The palm is the core of a robot gripper that lifts 1.5 kg. It fills the space between two metal plates, 22 mm apart and 76 mm wide, which carry the fingers. Datum: the middle of its wrist-side face; y across, z towards the fingers, heights from the lower plate.

- Wrist: a tongue 10 mm thick, 45 mm wide and 16 mm long slides in along the lower plate. Its sides are round, of 45 mm diameter about an axis at y = 0 and height 11, so that it is 39.3 mm wide at the plate.
- Servo: 61 x 40 mm, centred at z = 32, reaching down to height 14.
- Spool: 28 mm across, at (17.5, 32), between the servo and the lower plate. It goes in from above, on the servo's shaft.
- Two 1 mm tendons at height 4.7 run from the spool to the inner sides of 13 mm pulleys on the knuckles at (±27, 63). One turns round a 5 mm steel pin at (-17, 38.5).
- Each knuckle has a return spring of 0.9 mm wire. Its 13 mm leg points back to the wrist, and pushes outwards at y = ±31.4.
- Plate screws: M3 at (±30, 7).

Twelve a year.

Pockets open from both faces and both ends, and several run into each other. At twelve a year that is a printed part, in resin. The plates take the finger forces; the palm spaces them and locates what lies between.

It is a block of 76 x 22 x 54 mm. From above, a window of 61.6 x 40.6 mm lets the servo sink 8 mm into it, which keeps the gripper flat. A 30 mm hole frees the spool. It runs through the full height, as the spool stands out 1 mm past the servo's side and has to pass the window on its way in.

From below, the tongue's pocket is 0.3 mm larger than the tongue, with a chamfered mouth, so the gripper slides on easily. Beyond it the lower side is hollowed to a height of 8.7 mm, so that the tendons touch nothing but spool, pin and pulleys. A 5.1 mm bore holds the pin.

Two narrow slots at the finger end take the springs' legs. Their outer walls stand at y = ±31.4, where the wound springs press. More is hollowed out between servo and wrist, which saves weight and frees the tips of the servo's screws.

The part in CadQuery (millimetres):

```python
"""Palm. The origin is on the wrist's axis: x is the height from the lower plate less 11, and the wrist-side face is at z = 93."""

import cadquery as cq

CLEARANCE = {2: 2.4, 2.5: 2.9, 3: 3.4, 4: 4.5, 5: 5.5, 6: 6.6}
DOWEL_D = 5
SOCKET_PLAY = 0.3
SENSOR_D = 45
PALM_Z = 93
PALM_END = 147
PALM_W = 76
PALM_T = 22
TOOL_TONGUE = (10, 16)
KNUCKLE_Y = 27
KNUCKLE_Z = 156
PALM_SCREW_Y = 30
PALM_SCREW_Z = 100
SERVO = (41, 61, 40)
SERVO_Z = 125
SERVO_TOP = 44
HORN_D = 28
SPOOL_Y = 17.5
SPOOL_R = 3
SPOOL_GAP = 12  # in the palm's wall between spool and tongue
TENDON_D, TENDON_X, TENDON_ARM = 1, -6.3, 7  # the tendon, its plane, and its lever at the knuckle
SPRING_WIRE = 0.9
SPRING_COIL = 8
SPRING_LEG = 13
COVER_WALL = 2.5


def block(x, y, z):
    """A box between pairs of coordinates."""
    return cq.Workplane(origin=(min(x), min(y), min(z))).box(
        abs(x[1] - x[0]), abs(y[1] - y[0]), abs(z[1] - z[0]), centered=False
    )


def drill(d, places):
    """Bores through the palm's thickness, from their (y, z)."""
    return cq.Workplane("YZ", origin=(-PALM_T / 2, 0, 0)).pushPoints(places).circle(d / 2).extrude(PALM_T)


TONGUE_X, TONGUE_END = (-PALM_T / 2, TOOL_TONGUE[0] - PALM_T / 2), PALM_Z + TOOL_TONGUE[1]

PALM_SCREWS = [(k * PALM_SCREW_Y, PALM_SCREW_Z) for k in (1, -1)]
SERVO_LOW = SERVO_TOP - SERVO[0]
POST_BEND = (DOWEL_D + TENDON_D) / 2
TENDON_POST = (TENDON_ARM + POST_BEND - KNUCKLE_Y, SERVO_Z + SPOOL_R + TENDON_D / 2 + POST_BEND)  # a steel pin that turns the second tendon
LEG_SEAT, LEG_SLOT = (SPRING_COIL + SPRING_WIRE) / 2, 2 * SPRING_WIRE  # a wound-up spring presses this leg outwards, against its slot's outer wall


def servo_window(low, high):
    return block(
        (low, high),
        (-SERVO[1] / 2 - 0.3, SERVO[1] / 2 + 0.3),
        (SERVO_Z - SERVO[2] / 2 - 0.3, SERVO_Z + SERVO[2] / 2 + 0.3),
    )


half = PALM_T / 2

# pocket for the tool plate's tongue
pocket = SENSOR_D + SOCKET_PLAY
tongue_pocket = (
    cq.Workplane("XZ")
    .polyline([
        (0, PALM_Z),
        (pocket / 2 + 0.8, PALM_Z),
        (pocket / 2, PALM_Z + 0.8),
        (pocket / 2, TONGUE_END + 0.5),
        (0, TONGUE_END + 0.5),
    ])
    .close()
    .revolve(360, (0, 0), (0, 1))
    .cut(block((TONGUE_X[1] + SOCKET_PLAY, pocket), (-pocket, pocket), (PALM_Z, PALM_END)))
)

palm = (
    block((-half, half), (-PALM_W / 2, PALM_W / 2), (PALM_Z, PALM_END))
    .faces("<Z").edges("|X").fillet(6)
    .cut(servo_window(SERVO_LOW - 0.3, half))
    .cut(block((-half, TENDON_X + 4), (-KNUCKLE_Y + 4, KNUCKLE_Y - 3), (SERVO_Z - 10, PALM_END)))  # room for the tendons
    .cut(block((-half, TENDON_X + 4), (3 - PALM_W / 2, PALM_W / 2 - 3), (TONGUE_END + 3, KNUCKLE_Z - SPRING_LEG - 4)))
    .cut(drill(HORN_D + 2, [(SPOOL_Y, SERVO_Z)]))
    .cut(drill(DOWEL_D + 0.1, [TENDON_POST]))
    .cut(tongue_pocket)
    .cut(block((-half, TONGUE_X[1] + SOCKET_PLAY), (SPOOL_Y - SPOOL_GAP / 2, SPOOL_Y + SPOOL_GAP / 2), (TONGUE_END + 0.5, SERVO_Z)))  # opens that pocket into the spool's bore
    .cut(drill(CLEARANCE[3], PALM_SCREWS))
    .cut(block((SERVO_LOW - 0.3, half), (5 - PALM_SCREW_Y, PALM_SCREW_Y - 5), (PALM_Z + COVER_WALL, SERVO_Z)))  # lightens it, and takes the tips of the servo's screws
)
for k in (1, -1):  # slots for the springs' legs
    palm = palm.cut(
        block(
            (TENDON_X + 3, half),
            (k * (KNUCKLE_Y + LEG_SEAT - LEG_SLOT), k * (KNUCKLE_Y + LEG_SEAT)),
            (KNUCKLE_Z - SPRING_LEG - 1, PALM_END),
        )
    )

result = palm
```
